- Job: keep a 0.25 kg battery from sliding on the flat top deck of a small aerobatic quadcopter.
- Datum: frame centre, x to the right, y to the nose.
- Deck: front edge at y = 29.7 for x within ±5, and further forward, at y = 32.7, by the front screws. It is 32 mm wide for y within ±19, and 30 mm wide from y = -39 to -69.5. Two 20 mm straps wrap around it in these narrower lengths.
- Four flush screws, heads 6.8 mm across, at (±13, ±28.2). They must stay reachable, because the deck comes off for repairs.
- A tail piece starts at y = -80.5.
- Load: 25 N, the pack at 10 g.
- Used outdoors in dry weather, with packs changed many times a day.
- 1,000 a year.

The pad has to grip, stay inside the straps' path and leave four screws free. Silicone grips a battery's wrap and stands sun. I take 2 mm adhesive-backed strip and cut it with a steel-rule die, which makes the outline and all windows in one stroke.

The pad is 31.2 mm wide at the front strap and up to 28.6 mm at the rear one. It ends 0.4 and 0.7 mm inside the deck's edges, so a strap does not catch and peel it. Behind the front half it narrows to 17 mm, which leaves 1.1 mm around the rear screw heads. The pointed front passes between the front pair. The lid can therefore be opened without lifting the pad.

Twelve windows take out weight. Outer corners have a 1.5 mm radius and window corners 0.6 mm, which a bent steel rule can follow.

The model, in FreeCAD:

```python
"""Battery pad."""

import math
import FreeCAD as App
import Part
from FreeCAD import Vector

PAD_THICK, PAD_RADII = 2, (1.5, 0.6)
PAD_OUTLINE = [(0, 28.6), (15.6, 20), (15.6, -19.8), (8.5, -25.2), (8.5, -30.4), (14.3, -35), (14.3, -48.8), (9.7, -52.7), (9.7, -62.3), (0, -67.7)]
PAD_HEXAGONS = ((0, 4.5), (-56.5, 5.5))
PAD_SLOTS = [[(-11.5, 18.3), (-8.3, 20.3), (-8.3, 13.8), (-11.5, 11.9)],
             [(-3.5, 22.9), (-0.3, 24.7), (-0.3, 9.2), (-8.3, 4.1), (-8.3, 0.3), (-11.5, 2.1), (-11.5, 6.5), (-3.5, 11.6)],
             [(5, 22.1), (11.8, 18.2), (11.8, 14), (5, 17.9)],
             [(5, 11.4), (11.8, 7.5), (11.8, 3.3), (5, 7.2)]]  # and the same, turned half round
PAD_REAR_SLOT = [(3.8, -39.6), (8.8, -36.7), (8.8, -49.6), (3.8, -46.7)]


def on_arm(s, t, angle):
    c, n = math.cos(math.radians(angle)), math.sin(math.radians(angle))
    return s * c - t * n, s * n + t * c


def both_sides(half):
    return [*half, *((-x, y) for x, y in reversed(half) if x)]


def outline(points, radius):
    """A polygon with rounded corners."""
    points = [Vector(x, y, 0) for x, y in points]
    corners = []
    for before, corner, after in zip([points[-1], *points[:-1]], points, [*points[1:], points[0]]):
        u = (before - corner).normalize()
        v = (after - corner).normalize()
        half = u.getAngle(v) / 2
        setback = radius / math.tan(half)
        middle = (u + v).normalize() * (radius / math.sin(half) - radius)
        corners.append((corner + u * setback, corner + middle, corner + v * setback))
    edges = []
    for corner, following in zip(corners, [*corners[1:], corners[0]]):
        edges.append(Part.Arc(*corner).toShape())
        edges.append(Part.LineSegment(corner[2], following[0]).toShape())
    return Part.Face(Part.Wire(edges))


def pad_windows():
    hexagons = [[(x, centre + y) for x, y in (on_arm(r, 0, 30 + 60 * k) for k in range(6))] for centre, r in PAD_HEXAGONS]
    return [*PAD_SLOTS, *([(-x, -y) for x, y in slot] for slot in PAD_SLOTS), PAD_REAR_SLOT, [(-x, y) for x, y in PAD_REAR_SLOT], *hexagons]


pad = outline(both_sides(PAD_OUTLINE), PAD_RADII[0]).extrude(Vector(0, 0, PAD_THICK))
for window in pad_windows():
    pad = pad.cut(outline(window, PAD_RADII[1]).extrude(Vector(0, 0, PAD_THICK)))

result = pad
Part.show(result)
```
